The cook sets each burner of a gas grill with a knob: push in, turn, and read the setting at a glance. Datum: the floor of a round recess in the control panel, 58 mm across, with the valve stem in its centre.

- Stem: 6 mm round, with a flat that leaves 4.5 mm. The flat runs from 8.5 mm above the floor to the tip at 28 mm.
- Travel: 3.5 mm in, and 160° round, anticlockwise from off. At off the flat faces up, toward the off mark on the panel.
- Two screw heads, 8 mm across and 3.1 mm high, lie on the floor 12 mm to either side of the stem.
- A bought spring ring for a 9.5 mm hub is available to tighten the fit.

The stem may bring the hub to about 90 °C. Wet and greasy fingers are normal. We need 60,000 a year, pushed on without tools.

Glass-filled nylon stands 90 °C at the hub and is stiff enough to drive the stem's flat. The knob is moulded as a hollow cup, 47 mm across its ribs and 27 mm high, which leaves 5.5 mm round it in the recess. It starts 4.5 mm above the floor, so 1 mm remains when it is pushed in. The hollow goes over the screw heads.

The hub grips the last 13.5 mm of the stem. Its bore narrows from 6.16 mm at the mouth to 5.98 mm, so it starts easily and ends in a light press fit. A slot 1.5 mm wide splits the hub's mouth, and the spring ring draws it onto the stem, which keeps the fit when the nylon relaxes.

The bore's draft is only 0.38°, so that the knob can be pushed home by hand. At 0.6° the last 5.5 mm, where the hub isn't split, would be up to 0.12 mm too small for the stem. That would stretch the nylon by 2% and, at 6 GPa and a friction of 0.2, take about 500 N; a hand gives 100 to 150 N. At 0.38° only the last 1.4 mm is tight, by up to 0.02 mm. About 20 N seats the knob, and the ring holds it.

Twelve ribs round the skirt give hold to greasy fingers. A raised bar on the face, on the side of the stem's flat, shows the setting. The mould parts at the skirt's edge. The bar's foot ends within the wall of the cup, which leaves the inside smooth. A foot that hung 1.5 mm into the hollow would widen downward by 0.08 mm a side and catch on the core.

CAD program (CadQuery, mm):

```python
"""Knob. Z = 0 is the skirt's edge, 4.5 mm above the recess floor; the stem's flat faces +Y."""

from math import radians, tan
import cadquery as cq

WALL = 2.5
KNOB_D = 46
KNOB_H = 27


def turned(points):
    """A section (radius, z) revolved about the upright axis."""
    return cq.Workplane("XZ").polyline(points).close().revolve(360, (0, 0, 0), (0, 1, 0))


def stem(start, end, grow=0, draft=0):
    """The 6 mm valve stem with its flat to 4.5."""
    radius, flat = 3 + grow / 2, 1.5 + grow / 2
    inset = (end - start) * tan(radians(draft))
    rod = turned([(0, start), (radius, start), (radius - inset, end), (0, end)])
    beyond_flat = (
        cq.Workplane("YZ")
        .polyline([(flat, start), (4, start), (4, end), (flat - inset, end)])
        .close()
        .extrude(4, both=True)
    )
    return rod.cut(beyond_flat)


r, h = KNOB_D / 2, KNOB_H

knob = turned([
    (r, 0), (r - 2.5, h - 4), (15, h), (14.5, h - 0.6), (0, h - 0.6),
    (0, h - 3), (14.5, h - 3), (r - 4.8, h - 6), (r - WALL, 0),
])
knob = knob.edges("%CIRCLE").filter(lambda e: abs(e.Center().z - (h - 4)) < 0.01).fillet(2)
knob = knob.edges("%CIRCLE").filter(lambda e: abs(e.Center().z - (h - 6)) < 0.01).fillet(1)

rib = (
    cq.Workplane("XZ")
    .polyline([(r - 1.5, 0), (r + 0.5, 0), (r - 1.6, h - 5), (r - 3.6, h - 5)])
    .close()
    .extrude(1.6, both=True)
    .edges("|Y").edges(">Z").edges(">X")
    .fillet(1)
    .intersect(cq.Workplane("XY").center(15, 0).rect(30, 3.2).extrude(h, taper=1))
)
for k in range(12):
    knob = knob.union(rib.rotate((0, 0, 0), (0, 0, 1), 360 * k / 12))

# pointer
pointer = (
    cq.Workplane("XY", origin=(0, (9 + r - 3.5) / 2, h - 4.5))
    .rect(2.4, r - 3.5 - 9)
    .extrude(5.1, taper=3)
)
# its foot ends within the cup's wall, clear of the mould's core
pointer = pointer.cut(turned([(0, 0), (17, 0), (17, h - 2), (0, h - 2)]))
knob = knob.union(pointer)

hub = turned([
    (0, 10), (4.8, 10), (4.8, 16),
    (4.8 + (h - 2 - 16) * tan(radians(1)), h - 2), (0, h - 2),
])
# the bore ends at 5.98, so that a hand can push the knob home
knob = knob.union(hub).cut(stem(10, h - 3.5, 0.16, 0.38))

# a spring ring draws the slit hub onto the stem
slit = cq.Workplane("XY", origin=(0, 0, 10)).rect(14, 1.5).extrude(8, taper=1)
knob = knob.cut(slit)

result = knob
```
